- The printed, wipeable skin of an instrument's keypad, which the user presses with gloved fingers.
- Datum: centre line, on the straight line between the two corners where the panel's top and front meet; y runs back along the top. The bowed front edge, before rounding, lies at y = -4.4 on the centre line.
- Recess: front arc through (±48.3, 7.2) and (0, 4.2), sides bowed through (±58.3, 69) to (±49.3, 131), straight back.
- Switches: 0.25 travel, 1.6 N, tops 0.5 above the sheet's underside. Number keys at x = -37.5, -21, -4.5 and y = 16.6, 30.4, 44.2, 58; open key (39, 16.6); arrows (26, 30.4), (26, 58), (13, 44.2), (39, 44.2); four keys at y = 74.5, x = ±8.5, ±25.5; power (-29, 122.5).
- A clear spacer below is bonded all over, with openings 13 × 10.5 at the keys and 9 across at power.
- Display: 61 × 30 at (0, 99). Lamp: 2 across at (-38.5, 122.5).
- Under 5 N a key; 70% ethanol; 1,500 a year.

Ethanol and repeated flexing decide the material: PET stands both, where polycarbonate tends to craze. The sheet is 0.28 thick, thin enough to give under a finger.

The switch tops stand 0.5 above the underside, so a flat sheet would press on them all the time. I emboss each key 0.6 high, which leaves 0.1 over the switch. The keys are ovals of 12 × 9.5, and the power key is a round of 8, so gloved fingers can feel them. Their flanks slope at 45 degrees, shallow enough to form hot over a plate without tearing. Each is 0.5 smaller all round than the spacer's opening, so the film beside it can bend.

A router then trims the outline, 0.3 inside the recess and 1 at the back. The print leaves a 65 × 33 window and a 3 mm lamp spot clear; the model shows them as openings. The key force is still to be tested.

The part in CadQuery (millimetres):

```python
"""Overlay."""

import cadquery as cq

SIDES = (-1, 1)
PAD_FRONT, PAD_CORNER, PAD_WIDEST, PAD_BACK = 4.5, (48, 7.5), (58, 69), (49, 130)
OVERLAY_T = 0.28
EMBOSS = 0.6
KEY_W, KEY_H, KEY_X, KEY_Y, KEY_PITCH, ROW_PITCH = 12, 9.5, -37.5, 16.6, 16.5, 13.8
ARROW_X, ARROW_REACH, SOFT_PITCH, SOFT_Y, POWER_KEY, LAMP = 26, 13, 17, 74.5, (-29, 122.5), (-38.5, 122.5)
ROWS = [KEY_Y + k * ROW_PITCH for k in range(4)]
OPEN_KEY = (ARROW_X + ARROW_REACH, ROWS[0])
KEYS = [OPEN_KEY, *[(KEY_X + k * KEY_PITCH, y) for y in ROWS for k in range(3)],
        (ARROW_X, ROWS[1]), (ARROW_X, ROWS[3]), *[(ARROW_X + s * ARROW_REACH, ROWS[2]) for s in SIDES],
        *[((k - 1.5) * SOFT_PITCH, SOFT_Y) for k in range(4)]]
POWER_D = 8
LAMP_D = 3
SCREEN_Y = 99
WINDOW = (65, 33)


def keypad_outline():
    return (
        cq.Workplane("XY")
        .moveTo(-PAD_CORNER[0], PAD_CORNER[1])
        .threePointArc((0, PAD_FRONT), PAD_CORNER)
        .threePointArc(PAD_WIDEST, PAD_BACK)
        .lineTo(-PAD_BACK[0], PAD_BACK[1])
        .threePointArc((-PAD_WIDEST[0], PAD_WIDEST[1]), (-PAD_CORNER[0], PAD_CORNER[1]))
        .close()
    )


def key_domes(z, less=0.0):
    """The embossed keys, standing on height z."""
    key = (
        cq.Workplane("XY", origin=(0, 0, z))
        .ellipse(KEY_W / 2 - less, KEY_H / 2 - less)
        .workplane(offset=EMBOSS)
        .ellipse(KEY_W / 2 - less - EMBOSS, KEY_H / 2 - less - EMBOSS)
        .loft(combine=True)
        .val()
    )
    power = cq.Solid.makeCone(
        POWER_D / 2 - less, POWER_D / 2 - less - EMBOSS, EMBOSS, pnt=cq.Vector(*POWER_KEY, z)
    )
    domes = cq.Workplane("XY").pushPoints(KEYS).eachpoint(lambda loc: key.moved(loc))
    return domes.add(power)


window = (
    cq.Workplane("XY", origin=(0, SCREEN_Y, 0))
    .rect(*WINDOW)
    .extrude(OVERLAY_T)
    .edges("|Z")
    .fillet(1.1)
)
lamp = cq.Workplane("XY").moveTo(*LAMP).circle(LAMP_D / 2).extrude(OVERLAY_T)

overlay = (
    keypad_outline()
    .extrude(OVERLAY_T)
    .cut(window)
    .cut(lamp)
    .union(key_domes(OVERLAY_T))
    .cut(key_domes(0, 0.1))
)

result = overlay
```
